At the front of a pair of binoculars the hinge is an open hole, about 13 mm across, with the end of the focus spindle inside. We want it shut against dust and fingers.

Inside the hole a flat steel washer, 9 mm across, faces outward. An M3 screw in its middle has a head 5.6 mm across and 2.4 mm high. Round the hole the front of the body lies 3.6 mm out from the washer's face, and nothing may stand beyond it, because people set the binoculars down on that end. They stand on the parts to either side, which reach 1 mm further.

Washer and screw turn with the focus knob, while the hole's wall stands still and changes its angle as the halves fold. So the piece may be carried by the washer but must not rub on the wall. The wall is open to the V behind the hinge and, through two slots about 6.5 mm wide, to the objectives' bores on either side. In each bore a cell slides as you focus. Its front edge passes 6.7 mm from the hinge's axis, and moves between 3.3 mm in front of the washer's face and 0.7 mm behind it. There is no load beyond a fingertip. It is fitted once, after the screw, and needn't come off again. 100,000 a year.

A small disc on a short tube, with a rim at its edge, moulded in ABS in one straight pull, keeps fingers out; against coarse dust it still needs cells that fill their slots, which are asked of the cells' designer. Fine dust can still pass the gap of about 0.3 mm that the disc needs to turn. The tube goes over the screw head and is glued to the washer, which needs no further fastener.

The disc is 12.4 mm across, which leaves about 0.3 mm to the wall. That is enough to turn freely and small enough to keep out fingers from the front, though the V behind the hinge stays open. It is 1.1 mm thick, and its outer face ends level with the front of the body round the hole, 1 mm clear of the table.

The rim is there for coarse dust from the front. Past a disc alone, dust gets in from the objectives' bores through the slots, where up to 3.2 mm stands open behind the disc. The rim is 1 mm thick and reaches back 0.5 mm further than the tube, round the washer. That cuts the opening behind it to 0.2 mm, where a rim only as long as the tube leaves 0.7 mm. It clears the cells as they are by 0.5 mm, and the focus nut, which stops against the washer's back, by 0.3 mm.

The rim isn't enough alone: the cells are round, so at the sides of each slot about 1.7 mm stays open between rim and cell. The cells' designer is therefore asked to let each cell fill its slot in front of its arm, 6 mm wide and up to 0.3 mm from the rim. That leaves about as little as at the wall, at any focus. Until the cells are changed, coarse dust still gets in at the sides of the slots.

The tube is 2.5 mm long, 5.8 mm inside and 8.2 outside. It clears the 5.6 mm head and leaves a ring 1.2 mm wide for the glue, well inside the washer's edge. The disc stays 0.1 mm off the top of the screw, so the tube and not the screw decides how it sits.

The part in CadQuery (millimetres):

```python
"""End cap. The z axis is the hinge's and points into it: the front of the body round the hole is at z = 1, the washer's outer face at z = 4.6."""

import cadquery as cq

SPINDLE_Z = 5.4
STOP_WASHER = (3.2, 9, 0.8)
CAP_D, CAP_Z, CAP_T, CAP_HUB = 12.4, 1, 1.1, (5.8, 8.2)
CAP_RIM = (1, 0.5)  # thickness, and reach past the tube: against coarse dust from the slots, once the cells fill them


def turned(*profile):
    """A round body from its (radius, z) outline."""
    return cq.Workplane("XZ").polyline(profile).close().revolve(360, (0, 0, 0), (0, 1, 0))


# Shuts the hinge at the objective end, over the stop screw
top, disc, (bore, hub) = SPINDLE_Z - STOP_WASHER[2], CAP_Z + CAP_T, (d / 2 for d in CAP_HUB)
rim, rim_top = CAP_RIM[0], top + CAP_RIM[1]

result = turned(
    (0, CAP_Z),
    (CAP_D / 2 - 0.3, CAP_Z),
    (CAP_D / 2, CAP_Z + 0.3),
    (CAP_D / 2 - 0.05, rim_top),
    (CAP_D / 2 - rim + 0.05, rim_top),
    (CAP_D / 2 - rim, disc),
    (hub + 0.05, disc),
    (hub, top),
    (bore + 0.05, top),
    (bore, disc),
    (0, disc),
)
```
